A thumb screw squeezes two spring legs onto a ball joint. This is its metal core; a plastic grip is moulded round one end.

Measured from the face where the grip rests on the upper leg:
- Downward: upper leg 1.9 mm thick with a 4.5 mm clearance hole, an 8.2 mm gap, then the lower leg, 1.9 mm thick, tapped M4 x 0.7.
- When eased, the legs must be able to open with the lower thread still fully engaged.
- Upward: the grip is 9.5 mm high. Its first 4 mm are only 7.5 mm across, the rest 16 mm.
- Tension: 400 N in normal use, 900 N when forced. Turning moment up to 0.7 N·m, and the grip must not slip or pull off.
- The screw is started by hand, often blind.

Two go into each product, 200,000 a year.

The lower leg fixes the thread at M4. At 900 N the tension is 900/8.8 = 102 MPa. The turning moment of 0.7 N·m can add 700/7.3 = 96 MPa of shear, and together they come to √(102² + 3 × 96²) = 195 MPa. Plain cold-heading steel C10C carries this: once cold-worked, it yields at about 300 MPa. Heading and thread rolling suit the quantity and waste no metal.

The legs and gap take 12 mm. The shank reaches 16 mm out of the grip, so the user can back it off 3.5 mm before the lower leg loses any thread. A 0.5 mm chamfer at the tip helps it find the hole.

Inside the grip the shank runs 5 mm up to a round head, 6.5 mm across and 2.6 mm high. This puts the head in the wide part of the grip, with 1.9 mm of plastic left above it. The head's underside bears on 20.6 mm² of plastic: 19 MPa at 400 N. At 900 N it is 44 MPa, so forcing it will make the plastic creep. The head needs a knurl so that the plastic can pass the turning moment. At 400 N, friction under a smooth round head would pass only about 0.3 × 400 × 2.7 = 320 N·mm, less than half of the 0.7 N·m, and the head could slip in the grip. So a straight knurl is rolled round the head's rim: 34 grooves at 0.6 mm pitch, 0.2 mm deep. At 0.7 N·m the plastic in them takes 700/3.15 = 222 N on 34 × 0.2 × 1.8 = 12.2 mm², which is 18 MPa; a grip of ABS yields at about 40 MPa. The grooves stop 0.5 mm above the head's underside, which keeps its whole bearing area.

The part in FreeCAD (millimetres):

```python
"""Long screw."""

import FreeCAD as App
import Part
from FreeCAD import Vector

SCREW_M, SCREW_HEAD, SCREW_HEAD_H = 4, 6.5, 2.6  # knurled head
KNURL_TEETH, KNURL_DEEP, KNURL_START = 34, 0.2, 0.5  # 0.6 pitch; starts above the underside, which stays whole
LONG_SCREW = (16, 5)


def turned(*corners):
    """The outline (radius, z) revolved about z."""
    points = [Vector(r, 0, z) for r, z in corners]
    outline = Part.Face(Part.makePolygon(points + points[:1]))
    return outline.revolve(Vector(0, 0, 0), Vector(0, 0, 1), 360)


def thumb_screw(out, inside):
    r, head, top = SCREW_M / 2, SCREW_HEAD / 2, inside + SCREW_HEAD_H
    return turned(
        (0, -out),
        (r - 0.5, -out),
        (r, 0.5 - out),
        (r, inside),
        (head, inside),
        (head, top - 0.3),
        (head - 0.3, top),
        (0, top),
    )


def knurl(inside):
    """The V grooves round the head's rim."""
    r, z = SCREW_HEAD / 2, inside + KNURL_START
    points = [
        Vector(r + KNURL_DEEP, 0, z),
        Vector(r, KNURL_DEEP, z),
        Vector(r - KNURL_DEEP, 0, z),
        Vector(r, -KNURL_DEEP, z),
    ]
    groove = Part.Face(Part.makePolygon(points + points[:1])).extrude(Vector(0, 0, SCREW_HEAD_H))
    return [
        groove.rotated(Vector(0, 0, 0), Vector(0, 0, 1), (i + 0.5) * 360 / KNURL_TEETH)
        for i in range(KNURL_TEETH)
    ]


result = thumb_screw(*LONG_SCREW).cut(knurl(LONG_SCREW[1]))
Part.show(result)
```
